- Holds the low point of a cast cover under a robot's base, and earths the cover to the base.
- Above: the base's flat underside. An M6 screw comes down through it and reaches 9.6 mm past the face.
- Below: the cover's inner screw face, parallel to the first and 178 mm from it. An M6 screw comes up 11 mm past that face, on the same axis.
- Load: part of a cover of about 3 kg, and knocks from below.
- Room: 40 mm across, beside a motor.
- Dry and indoors.
- 360 a year.

Two faces 178 mm apart and a screw from each side call for a plain spacer. It is a length of 16 mm 6061 bar, cut to 178 mm and tapped M6 at both ends.

The threads are 14 mm deep, so the longer screw, at 11 mm, clamps before it bottoms. Around an M6 thread the bar leaves 5 mm of wall, far more than a 3 kg cover needs, and it gives the cover a broad face to sit on. The 16 mm also stays well inside the 40 mm of free room.

The aluminium is left bare, because the post is the cover's earth path and a coating would insulate its end faces. Both ends have a 0.5 mm chamfer round the outside, so no burr there holds the post off its seat. Tapping raises a burr on a sharp thread mouth that would, so both mouths are countersunk to 7 mm across.

The part in FreeCAD (millimetres):

```python
"""Long post, drawn upward from its lower end at z = 0; FLOOR_Z and BOTTOM_Z are heights on the robot."""

import math
import FreeCAD as App
import Part
from FreeCAD import Vector

EDGE = 0.5  # chamfer round the outside of each end, and countersink round each thread's mouth
PITCH = {3: 0.5, 4: 0.7, 5: 0.8, 6: 1.0, 8: 1.25, 10: 1.5, 12: 1.5}
CORE = {3: 2.5, 4: 3.3, 5: 4.2, 6: 5.0, 8: 6.8, 10: 8.5, 12: 10.5}
FLOOR_Z = 112
BOTTOM_Z = -80
RECESS_DEPTH, RECESS_FLOOR = 9, 5
POST_D, POST_THREAD = 16, 14
LONG_POST = FLOOR_Z - BOTTOM_Z - RECESS_DEPTH - RECESS_FLOOR


def bore(d, depth, mouth, inward):
    """A flat-bottomed hole into the face at mouth."""
    return Part.makeCylinder(d / 2, depth, mouth, inward)


def drilled(d, depth, mouth, inward):
    """A blind hole that ends in the drill's point."""
    point = Part.makeCone(d / 2, 0, d / 2 * math.tan(math.radians(20)), mouth + inward * depth, inward)
    return bore(d, depth, mouth, inward).fuse(point)


def tapped(d, depth, mouth, inward):
    """A blind thread, with its core hole two pitches deeper."""
    core = drilled(CORE[d], depth + 2 * PITCH[d], mouth, inward)
    return bore(d, depth, mouth, inward).fuse(core)


def lead_in(d, mouth, inward, size=EDGE):
    """A countersink that takes the burr off a hole's mouth."""
    return Part.makeCone(d / 2 + size, d / 2 - 0.1, size + 0.1, mouth, inward)


length = LONG_POST

spacer = Part.makeCylinder(POST_D / 2, length)
spacer = spacer.makeChamfer(EDGE, [e for e in spacer.Edges if isinstance(e.Curve, Part.Circle)])
for z, facing in ((0, -1), (length, 1)):
    mouth, inward = Vector(0, 0, z), Vector(0, 0, -facing)
    spacer = spacer.cut(tapped(6, POST_THREAD, mouth, inward))
    spacer = spacer.cut(lead_in(6, mouth, inward))

result = spacer.removeSplitter()
Part.show(result)
```
